- Spans the inside of a fermenter's base and holds a radiant heater, about 1.5 N, under the vessel.
- Datum: vessel axis at bench level, x right, y back, z up, mm.
- Chassis sides: inner faces at x ±108.5, with an M4 screw through each at y 10, z 72.
- Ceramic insulator, 64 × 40, lies on top with its underside at z 54. Two M3 screws come down through it at (14, 11) and (−14, −11).
- Heater terminals pass down at (−20.5, 10) and (20.5, −10). They are live at 24 V and carry M4 nuts, 8.1 across corners, directly under the insulator.
- A 12 mm drain in the insulator opens on the axis; spilled culture medium runs through it.
- Quantity: 200 a year.

A light heater on a 217 mm span needs little strength, so this is a plain U of 1.5 mm DC01 steel, laser-cut, bent and zinc-plated against the spills that run past it. The strip is 44 mm wide, 2 mm more than the insulator on each side.

Both ends turn up to z 80 and hold M4 clinch nuts, so the bridge is fixed from outside the base. Two M3 clinch nuts take the heater screws.

The terminals decide the large holes. At 14 mm they leave nearly 3 mm between the corners of the live nuts and the sheet. A third hole of the same size on the axis is 1 mm wider all round than the insulator's drain.

The model, in FreeCAD:

```python
"""Heater bridge."""

import FreeCAD as App
import Part
from FreeCAD import Vector

SHEET = 1.5
BEND_R = 3
BASE_W = 220
INNER_X = BASE_W / 2 - SHEET
BRIDGE_SCREWS = [(10, 72)]
BRIDGE_Z = 54
COIL_R = 10
COIL_PITCH = 2
COIL_TURNS = 20.5
COIL_L = COIL_TURNS * COIL_PITCH
TERMINALS = [(-s * COIL_L / 2, s * COIL_R) for s in (1, -1)]
HEATER_SCREWS = [(14, 11), (-14, -11)]
X = Vector(1, 0, 0)
Z = Vector(0, 0, 1)


def block(x, width, bottom, top, radius):
    """A box from -x to x, with its two bottom edges along y rounded."""
    box = Part.makeBox(2 * x, width, top - bottom, Vector(-x, -width / 2, bottom))
    edges = [e for e in box.Edges
             if abs(e.CenterOfMass.z - bottom) < 1e-6 and abs(e.CenterOfMass.y) < 1e-6]
    return box.makeFillet(radius, edges)


def holes(places, d, depth):
    """Holes that enter against each place's outward direction."""
    return [Part.makeCylinder(d / 2, depth + 0.5, point + way * 0.5, way * -1)
            for point, way in places]


def flat(points, z=0):
    return [(Vector(x, y, z), Z) for x, y in points]


def sides(points, x):
    """Places on the right side, then on the left, facing outward."""
    return [(Vector(s * x, y, z), X * s) for s in (1, -1) for y, z in points]


low = BRIDGE_Z - SHEET
bridge = block(INNER_X, 44, low, 80, BEND_R)
bridge = bridge.cut(block(INNER_X - SHEET, 46, BRIDGE_Z, 81, BEND_R - SHEET))
bridge = bridge.cut(
    holes(sides(BRIDGE_SCREWS, INNER_X), 5.4, SHEET)
    + holes(flat([*TERMINALS, (0, 0)], BRIDGE_Z), 14, SHEET)
    + holes(flat(HEATER_SCREWS, BRIDGE_Z), 4.2, SHEET)
)

result = bridge.removeSplitter()
Part.show(result)
```
